The battery in our toy quadcopter slides into its bay from the tail and must not rattle or lift off the floor, where a catch holds it. Its thickness varies from 7.0 to 7.5 mm. We want something above it that takes up the difference.

Seen from the middle of the toy, y toward the tail: the flat plastic ceiling of the bay lies 2.2 mm above the thickest battery and ends at y 7.2. Two ribs, 1.0 mm wide, cross the ceiling on the 45° diagonals from the middle toward the rear corners, and a third runs crosswise at y 0. They hang 1.9 mm down. The battery is pulled out and pushed in at every charge. 100,000 toys a year, one each.

A gap of 2.2 to 2.7 mm, depending on the battery, suits soft foam better than a moulded spring. The pad is 3 mm thick, so it is squeezed by 0.8 mm on the thickest battery and still by 0.3 mm on the thinnest.

It is cut with a steel-rule die from self-adhesive EVA strip and stuck to the ceiling, so it stays there when the battery slides past.

The outline is a trapezoid that follows the two diagonal ribs: 3.2 mm wide at y 2.8 and 10.8 mm wide at y 7.0. That uses most of the free ceiling between them, about 29 mm², without lying on a rib. The corners are rounded to 0.6 mm.

The model, in OpenSCAD:

```openscad
// Foam pad. Stuck to the ceiling of the bay, between the two diagonal ribs; it presses the battery onto the floor, down behind the catch.
//
// x and y are measured from the middle of the toy; z = 0 is the face that meets the battery, and the top is stuck to the ceiling.

$fn = 96;

PAD = [[1.6, 2.8], [5.4, 7]];   // corners of the +x half
PAD_R = 0.6;                    // corner radius
PAD_T = 3;                      // foam, squeezed by 0.8

function mirrored(corners) =
    [for (k = [len(corners) - 1 : -1 : 0]) [-corners[k][0], corners[k][1]]];

// A symmetric outline from the corners of its +x half.
function both_sides(half) = concat(half, mirrored(half));

// A level outline through corners that run anticlockwise, rounded by radius.
module outline(corners, radius) {
    offset(r = radius)
        offset(delta = -radius)
            polygon(corners);
}

linear_extrude(height = PAD_T)
    outline(both_sides(PAD), PAD_R);
```
